The elbow joint of a robot arm turns about one axis, and the forearm leaves square to it. This part joins the two. The datum is where both axes meet.

Along the elbow axis, the joint's cup has its mouth 105 mm away. It is Ø86 mm, Ø96 outside and 22 mm deep, but screw heads take the last 4 mm. Eight radial M5 screws sit 8.5 mm inside the mouth. Along the forearm axis, a tube starts at 46 mm, with a Ø70 mm cup 43 mm deep and eight radial M5 screws 20 mm inside. A 3 mm pin sets the angle at each end. It sits in the middle of the cup's 5 mm wall, at the elbow on the forearm's side and at the forearm on the elbow joint's side; the eight screws are evenly spaced, the first 22.5° from the pin.

The elbow gives 225 N m, which reaches the forearm as bending. Three cables, 7.4 mm together, must turn the corner inside. A plastic cover needs two M4 threads on each side, in faces 42 mm from the elbow axis, 30 mm out along the forearm and 28 mm to either side of its axis. Sixty a year.

A hollow corner with a spigot on each arm does the job. It is milled from a 6061 block; the stem is then turned and bored with the head in soft jaws. At 60 a year a casting's pattern would not pay, and the spigots would need machining anyway.

The forearm's spigot is 40 mm long because it takes the full bending moment. If contact acts two-thirds of that length apart, 225 N m makes a couple of 8.4 kN; at 17 mm it would be about 20 kN. The stem is loaded mainly in twist, so its spigot is 17 mm long, which also clears the screw heads in the cup.

Between head and collar the stem narrows to Ø76 mm over a Ø70 bore. Even there, 225 N m gives only about 9 MPa in shear. The Ø70 and Ø56 bores meet, so the cables can turn in a wide bend. Flat sides on the head carry the cover's M4 threads.

CAD program (OpenSCAD, mm):

```openscad
// Elbow bracket.

$fn = 96;
eps = 0.01;

LEAD_IN = 0.5;
ELBOW_OFFSET = 240;
CUP_WALL = 5;
PIN_D = 3;
PIN_HOLE = 4.5;

// spigot towards the joint
MEDIUM_D = 86;
MEDIUM_PLAY = 0.04;
MEDIUM_LENGTH = 17;
MEDIUM_WALL = 8;

// root of the forearm, which takes the elbow's moment
LONG_D = 70;
LONG_PLAY = 0.04;
LONG_LENGTH = 40;
LONG_WALL = 7;

SCREW = 5;
SCREW_COUNT = 8;

PAD_THREAD = 4;
PAD_PITCH = 0.7;
PAD_DEPTH = 10;

JOINT_HUB = 61;
JOINT_GEAR_LENGTH = 4 + 23 + 1 + 16;  // hat, race, gap, ring
JOINT_RIM = JOINT_GEAR_LENGTH + 8 + 22;  // flange, cup

// bracket
R = 42;
TOP = 42;
SHOULDER = 46;
CORNER = 2;
PADS = [30, 28];
WAIST = 76;
FOOT = ELBOW_OFFSET - JOINT_HUB - JOINT_RIM;
COLLAR = MEDIUM_D + 2 * CUP_WALL;
COLLAR_CHAMFER = 0.3;
ROOF = 6;


// A hole that goes down from z = 0.
module hole(d, depth) {
    translate([0, 0, -depth]) cylinder(d = d, h = depth + eps);
}

module blind_thread(thread, pitch, depth) {
    hole(thread, depth);
    hole(thread - pitch, depth + 3 * pitch);
}

// Tapped holes round a spigot that stands on z = 0, and the reamed hole of its locating pin.
module spigot_holes(d, length, wall) {
    for (k = [0 : SCREW_COUNT - 1])
        rotate([0, 0, 360 / SCREW_COUNT * (k + 0.5)])
            translate([d / 2, 0, length / 2])
                rotate([0, 90, 0]) hole(SCREW, wall + 1);
    translate([d / 2 + CUP_WALL / 2, 0, 0]) hole(PIN_D, PIN_HOLE);
}

module branch_place() {
    translate([SHOULDER, 0, 0]) rotate([0, 90, 0]) children();
}

// A barrel that is round at the back and square towards its branch, with the branch's spigot.
module barrel() {
    translate([0, 0, -TOP]) linear_extrude(2 * TOP) {
        circle(R);
        polygon([
            [0, -R], [SHOULDER - CORNER, -R], [SHOULDER, -R + CORNER],
            [SHOULDER, R - CORNER], [SHOULDER - CORNER, R], [0, R]
        ]);
    }
    spigot_r = (LONG_D - LONG_PLAY) / 2;
    branch_place() rotate_extrude() polygon([
        [0, -1], [spigot_r, -1],
        [spigot_r, LONG_LENGTH - LEAD_IN],
        [spigot_r - LEAD_IN, LONG_LENGTH],
        [0, LONG_LENGTH]
    ]);
}

// The waist, the collar and the lower spigot.
module leg() {
    spigot_r = (MEDIUM_D - MEDIUM_PLAY) / 2;
    tip = -FOOT - MEDIUM_LENGTH;
    rotate_extrude() polygon([
        [0, 1 - TOP], [WAIST / 2, 1 - TOP],
        [WAIST / 2, 28 - FOOT],
        [COLLAR / 2, 8 - FOOT],
        [COLLAR / 2, COLLAR_CHAMFER - FOOT],
        [COLLAR / 2 - COLLAR_CHAMFER, -FOOT],
        [spigot_r, -FOOT],
        [spigot_r, tip + LEAD_IN],
        [spigot_r - LEAD_IN, tip],
        [0, tip]
    ]);
}

// The bore from the lower tip up to the roof, with its lead-in.
module leg_bore() {
    bore_r = MEDIUM_D / 2 - MEDIUM_WALL;
    tip = -FOOT - MEDIUM_LENGTH;
    rotate_extrude() polygon([
        [0, tip - eps],
        [bore_r + LEAD_IN + eps, tip - eps],
        [bore_r, tip + LEAD_IN],
        [bore_r, TOP - ROOF],
        [0, TOP - ROOF]
    ]);
}

difference() {
    union() {
        barrel();
        leg();
    }
    leg_bore();
    branch_place() translate([0, 0, LONG_LENGTH])
        hole(LONG_D - 2 * LONG_WALL, LONG_LENGTH + SHOULDER);
    translate([0, 0, -FOOT]) rotate([180, 0, 0])
        spigot_holes(MEDIUM_D, MEDIUM_LENGTH, MEDIUM_WALL);
    branch_place() spigot_holes(LONG_D, LONG_LENGTH, LONG_WALL);

    // where a cover half is screwed to each flat side
    for (side = [-1, 1], way = [-1, 1])
        translate([PADS[0], side * R, way * PADS[1]])
            rotate([-side * 90, 0, 0])
                blind_thread(PAD_THREAD, PAD_PITCH, PAD_DEPTH);
}
```
